- Shuts an unused suction port in the side of a cleanroom slide.
- Datum: the port's centre on the cover's outer face.
- Cover: flat wall 3 mm thick, port 11 mm in diameter, two M3 through threads 17 mm either side of the centre along the slide.
- Moving parts pass about 2 mm behind the wall, so screws should not stand through it.
- Customers may swap it for a connection plate on the same screws. That plate carries a 1/8 inch pipe thread, pitch 0.907 mm, and needs at least five turns. Both plates should match in outline and thickness.
- Height along the wall: no more than 20 mm.
- Slight suction behind; a trace of inward leakage is harmless.
- 900 a year.

Sharing a bar with the connection plate settles the thickness. Five turns of pipe thread need 4.5 mm, so the bar is 5 mm thick, a common flat size. It is 16 mm high, which covers the 11 mm port with 2.5 mm to spare above and below.

Each plate is sawn to 44 mm from 6061-T6 flat bar. The holes sit 34 mm apart, 5 mm from the ends, and are drilled in a jig. At 900 a year this needs no milling. Tumbling rounds the sawn edges before anodising.

Both holes are plain, 3.4 mm in diameter. With 5 mm of plate on 3 mm of wall, a standard M3 x 8 screw uses the whole thread and ends flush inside, clear of the moving parts. There is no gasket, as the little air that leaks is drawn inward.

The part in CadQuery (millimetres):

```python
"""Blank plate."""

import cadquery as cq

CLEAR = {3: 3.4, 4: 4.5, 5: 5.5, 6: 6.4}
SIDES = (-1, 1)


def pair(x, y):
    """A point and its mirror image across the plate's middle."""
    return [(side * x, y) for side in SIDES]


PORT_PLATE_L, PORT_PLATE_H, PORT_PLATE_T, PORT_SCREW_Y = 44, 16, 5, 17

plate = (
    cq.Workplane("XY")
    .box(PORT_PLATE_L, PORT_PLATE_H, PORT_PLATE_T, centered=(True, True, False))
    .faces(">Z")
    .workplane(origin=(0, 0, PORT_PLATE_T))
    .pushPoints(pair(PORT_SCREW_Y, 0))
    .hole(CLEAR[3])
)

result = plate
```
